A robot's swivel carries a pin round a 265 mm radius. This fixed stop, at the rear of the iron base, ends its travel both ways.

- Datum: the middle of the floor of a slot in the base. The slot is 120.08 mm wide along the pin's path, 8 mm deep and 40 mm long, with open ends. Two M12 threads lie 48 mm either side of the middle.
- It carries two buffers, 45 mm across and 27 mm high, one facing each way. Their M8 studs are 8 mm long, on one axis 35 mm above the datum.
- The pin's 30 mm sleeve must meet a buffer between 168° and 170° from straight ahead.
- The swivel's lug passes 61 mm above the datum.
- Drive at peak torque: 7.4 kN, no lasting bend. Runaway: about 69 kN, 43 mm above the datum; it may bend and be replaced, but must not break loose.
- Dust and coolant splash. 400 a year.

The runaway sets the material. A blade between the buffers bends under 69 kN on a 33 mm lever. At 22 mm thick and 40 mm long, it sees 69,000 × 33 / 3,227 = 705 MPa. Quenched and tempered 42CrMo4 flat bar of this thickness yields near 650 MPa but breaks only above 900, so the blade bends a little and holds. The block is sawn from flat bar bought in that state, milled and blackened.

With 22 mm between the buffers, the pin makes contact at about 168.5°. One M8 thread runs right through and takes both studs, with 6 mm between their ends. The blade rises to 58 mm, so it backs the buffer's full height and stays 3 mm below the lug.

The foot is 120 mm wide, so the slot's shoulders take the side force and the two M12 screws only hold the block down. It is 15 mm thick. A 10 mm foot would see about 150 MPa at the drive's peak, but a runaway would take it to 150 × 69 / 7.4 = 1,400 MPa. Even yielded right through, it would bear only about 1.5 × 900 = 1,350, so it could tear beside the blade and let the block break loose. At 15 mm the section is 2.25 times as strong and the lever slightly longer: a runaway gives about 650 MPa, the drive's peak about 70, and the foot holds.

The buffers begin only 2.5 mm above the foot, so the added 5 mm lies below the datum. The base's designer is asked to mill the slot 13 mm deep instead of 8, and to end the M12 threads no lower than now, as the base is hollow beneath them. M12 × 30 screws then still grip 15 mm of iron. In an 8 mm slot this block would stand 5 mm too high and strike the lug, so the two must change together.

CAD program (OpenSCAD, mm):

```openscad
// Stop block.

$fn = 96;
eps = 0.5;

CLEARANCE_12 = 13.5;
J1_BUFFER_D = 45;
J1_BUFFER_THREAD = 8;
STOP_W = 120;
STOP_L = 40;
STOP_H = 58;
STOP_FOOT = 15;
STOP_FLOOR = -5;  // floor of the 13 mm deep slot, from the datum
STOP_BLADE = 22;
STOP_ROOT = 2;
STOP_POINTS = [[0, -48], [0, 48]];

module outline() {
    offset(r = -STOP_ROOT) offset(delta = STOP_ROOT) union() {
        translate([-STOP_W / 2, STOP_FLOOR])
            square([STOP_W, STOP_FOOT]);
        translate([-STOP_BLADE / 2, STOP_FLOOR])
            square([STOP_BLADE, STOP_H - STOP_FLOOR]);
    }
}

module stop_holes() {
    for (p = STOP_POINTS)
        translate([p[0], p[1], STOP_FLOOR - eps])
            cylinder(d = CLEARANCE_12, h = STOP_FOOT + 2 * eps);
}

module buffer_thread() {
    translate([0, 0, STOP_H - J1_BUFFER_D / 2 - 0.5])
        rotate([90, 0, 0])
            cylinder(d = J1_BUFFER_THREAD, h = STOP_BLADE + 2 * eps, center = true);
}

difference() {
    rotate([90, 0, 90])
        linear_extrude(height = STOP_L, center = true)
            outline();
    stop_holes();
    buffer_thread();
}
```
